Fifteen cables and an air hose, 3 to 8 mm thick, leave a robot's control box through its end wall and must be led out to a cable chain. Take the box's front lower corner on that wall as datum, with y across the wall and z up. The wall's opening spans y 47 to 209 mm and z 110 to 202 mm. The lines lie in three layers between y 58 and 106 mm; they pass the wall around z = 186 mm and must leave, straight away from it, around z = 198 mm. The box's lid, at z = 212 mm, will be extended to close this part from above. The part carries no load beyond the lines. It must let made-up cables be laid in from the top, and its exit will get an edge grommet. 300 a year.

Cables with plugs on cannot be threaded through a close-fitting exit hole, so the duct is an open-topped tray and its exit is a notch open at the top. The lid closes both.

It is 2 mm DC01 sheet, laser-cut as one blank: the sides and the floor all fold back from the outer wall, and the free edges are welded to the box. The bend reliefs leave a 3 mm gap on each side of the floor.

Outside, it spans y 43 to 215 mm, so its walls stand just clear of the opening's edges. It projects 64 mm, which gives the lines room to rise 12 mm before they leave. The floor is at z = 80 mm.

The notch runs from y 50 to 112 mm and down to z = 183 mm. That leaves space for the grommet around the 48 mm wide loom.

CAD program (build123d, mm):

```python
"""Cable duct."""

from build123d import *

X, Y, Z = Vector(1, 0, 0), Vector(0, 1, 0), Vector(0, 0, 1)
CUT = Mode.SUBTRACT
SHEET = 2
BOX_H = 212
DUCT_L, DUCT_Y0, DUCT_Y1, DUCT_Z, DUCT_NOTCH = 64, 43, 215, 80, (50, 112, 183)


def plane(axis, at):
    """The sketch plane across an axis: (y, z) across X, (x, z) across Y, (x, y) across Z."""
    return Plane.YZ.offset(at) if axis == X else Plane.XZ.offset(-at) if axis == Y else Plane.XY.offset(at)


def outline(corners, on):
    """A sketch through corners (u, v), or (u, v, radius) where they are rounded."""
    with BuildSketch(on) as sketch:
        Polygon(*[c[:2] for c in corners], align=None)
        for u, v, *radius in corners:
            if radius and radius[0]:
                fillet(sketch.vertices().sort_by_distance((u, v, 0))[0], radius[0])
    return sketch.sketch


def prism(corners, axis, start, end, mode=Mode.ADD):
    extrude(outline(corners, plane(axis, start)), end - start, dir=axis, mode=mode)


def folded(line, t, radius=None):
    """The section of a bent sheet: line is one of its faces, and the metal lies to the left."""
    radius = radius or t
    ways = [(Vector(b) - Vector(a)).normalized() for a, b in zip(line, line[1:])]
    near, far = [], []
    for p, a, b in zip(line, [ways[0], *ways], [*ways, ways[-1]]):
        q, turn = Vector(p) + Z.cross(a + b) * (t / (1 + a.dot(b))), a.cross(b).Z
        bent = abs(turn) > 1e-6
        near.append((*p, bent * (radius + t * (turn > 0))))
        far.append((q.X, q.Y, bent * (radius + t * (turn < 0))))
    return near + far[::-1]


def slab(x, y, z, mode=Mode.ADD):
    with Locations((x[0], y[0], z[0])):
        Box(x[1] - x[0], y[1] - y[0], z[1] - z[0], align=Align.MIN, mode=mode)


bend = 2 * SHEET
with BuildPart() as part:
    prism(folded([(0, DUCT_Y0), (DUCT_L, DUCT_Y0), (DUCT_L, DUCT_Y1), (0, DUCT_Y1)], SHEET), Z, DUCT_Z + bend + 1, BOX_H)
    prism(folded([(0, DUCT_Z), (DUCT_L, DUCT_Z), (DUCT_L, BOX_H)], SHEET), Y, DUCT_Y0 + bend + 1, DUCT_Y1 - bend - 1)
    for y in (DUCT_Y0, DUCT_Y1 - SHEET):
        slab((0, DUCT_L - bend - 1), (y, y + SHEET), (DUCT_Z, BOX_H))
    slab((DUCT_L - SHEET, DUCT_L), DUCT_NOTCH[:2], (DUCT_NOTCH[2], BOX_H), CUT)

result = part.part
```
